- Holds a robot's cable bundle, up to 40 mm thick, clear of a casting or panel, at three places on the arm.
- Datum: the middle between two M6 threads, 22 mm apart, in a flat pad.
- The cable clip's face lies 32 mm forward of the datum and looks forward. Its screw is 155 mm above the pad.
- The clip is a rubber-lined band 2 mm thick with one M6 × 8 screw. It holds the bundle's middle 30 mm from this screw, at one of the three places straight above it.
- The bundle twists and tugs as the arm moves: 100 N at the clip, in any direction. It should not give way by more than 2 mm.
- Screws must be reachable with a straight key.
- Indoors, with dust and some spatter. Volume: 3,000 a year.

Pad and clip face stand at right angles, so one bend in a strip makes the piece. It is laser-cut from mild steel S235, bent, tapped and zinc plated.

The clip's screw has 6 mm left after the band, which a 6 mm strip uses fully, with no nut to hold behind it. The same thickness gives the stiffness. The bundle's middle stands up to 185 mm above the pad. At 44 mm wide, 100 N on this lever makes 18.5 N m, or 70 MPa at the bend. The bundle gives way by about 1.3 mm through the upright and 0.4 mm through the foot, which makes 1.7 of the 2 mm allowed.

The foot points back, away from the clip, and carries two 6.6 mm holes 32 mm behind the clip's face. The bend has an inner radius of 9 mm, one and a half thicknesses, and the screw heads stay 12 mm clear of it, so a straight key reaches them from above. When the bundle pulls forward or back the two screws share the tilt, at most about 660 N each. The upright ends 16 mm above the clip's screw.

The model, in CadQuery:

```python
"""Cable bracket. x is forward and z up from the pad; the origin lies on the pad, 26 mm forward of the middle between its two threads."""

import cadquery as cq

CLEARANCE = {6: 6.6}
BRACKET_REACH = 155
BRACKET_T = 6

width = 44
radius = 1.5 * BRACKET_T  # the inner radius is one and a half thicknesses
top = BRACKET_REACH + 16

# Sheet bent along y
bracket = (
    cq.Workplane("XZ")
    .polyline([
        (-40, 0),
        (BRACKET_T, 0),
        (BRACKET_T, top),
        (0, top),
        (0, BRACKET_T),
        (-40, BRACKET_T),
    ])
    .close()
    .extrude(width / 2, both=True)
    .edges(cq.selectors.NearestToPointSelector((BRACKET_T, 0, 0)))
    .fillet(radius + BRACKET_T)
    .edges(cq.selectors.NearestToPointSelector((0, 0, BRACKET_T)))
    .fillet(radius)
)

# Clearance holes for the bracket screws
bracket = (
    bracket.faces("<Z")
    .workplane(origin=(-26, 0, 0))
    .pushPoints([(0, -11), (0, 11)])
    .hole(CLEARANCE[6])
)

# Thread for the clip screw, drawn at the major diameter
result = (
    bracket.faces(">X")
    .workplane(origin=(BRACKET_T, 0, BRACKET_REACH))
    .hole(6)
)
```
